This is the moving plate of a spring-applied brake. Springs press it on a friction lining; a magnet pulls it back by 0.1 mm, or 0.2 when worn.

From the shaft's axis, the magnet's face has a centre pole of 15 mm with a 6 mm bore, and an outer ring from 27 to 36 mm. Six springs of 12.2 N push at 15.75 mm radius, every 60° from 0°. Three fixed steel sleeves of 4 mm stand at the same radius, at 30°, 150° and 270°; they alone can stop the plate from turning. On the other side lies the lining, 27 mm outside and 22 inside, which puts up to 0.36 N m on the plate. At 90° a socket 6.75 mm wide rises 1.7 mm above the magnet, from 13.9 to 18.3 mm out. The 5 mm shaft passes through.

Rotational play at the sleeves should stay under 0.5°. Room is 37 mm across and 4 mm deep. Yearly need: 20,000.

The plate closes the magnet's circuit, so it covers both poles: 36 mm outside, with a 6 mm bore like the centre pole. All flux from that pole crosses the plate at 7.5 mm radius. At 2.9 mm thick the section there is 137 mm², close to the pole's own 148.

DC01 is soft magnetically and blanks well together with its notches. Both faces are then ground, because the gap is only 0.1 mm, and phosphated.

Three open notches, 4.1 mm wide, ride on the 4 mm sleeves. Their 0.1 mm of play at 15.75 mm radius is 0.4° of rotation. The torque puts 360 / 15.75 = 23 N on them, little even for a single one. They end at 13.55 mm, just outside the lining, which keeps its full support.

A fourth notch, 8.4 mm wide and cut in to 13.5 mm, clears the socket by 0.4 mm at its back, 0.8 at each side and 0.2 at the rounded corners.

The part in CadQuery (millimetres):

```python
"""Armature."""

import math
import cadquery as cq

BRAKE_D = 36
BRAKE_BORE = 6
SLEEVE_ANGLES = range(30, 360, 120)
ARMATURE_T = 2.9
FRICTION_D = 27
GUIDE_W, GUIDE_R = 4.1, 15.6
SOCKET_NOTCH_W, SOCKET_NOTCH_ROUND = 8.4, 1.5


def armature():
    """Three notches ride on the sleeves, and a fourth clears the coil's socket."""
    disc = cq.Workplane("XY").circle(BRAKE_D / 2).circle(BRAKE_BORE / 2).extrude(ARMATURE_T)
    guides = (
        cq.Workplane("XY")
        .polarArray(GUIDE_R + 3, SLEEVE_ANGLES[0], 360, len(SLEEVE_ANGLES))
        .slot2D(6 + GUIDE_W, GUIDE_W)
        .extrude(ARMATURE_T)
    )
    socket_notch = (
        cq.Workplane("XY")
        .center(0, FRICTION_D / 2 + 5)
        .rect(SOCKET_NOTCH_W, 10)
        .extrude(ARMATURE_T)
        .edges("|Z")
        .fillet(SOCKET_NOTCH_ROUND)
    )
    return (
        disc.cut(guides)
        .cut(socket_notch)
        .edges("|Z")
        .filter(lambda e: math.hypot(e.Center().x, e.Center().y) > BRAKE_D / 2 - 0.01 and abs(e.Center().y) > 0.01)
        .fillet(1)
    )


result = armature()
```
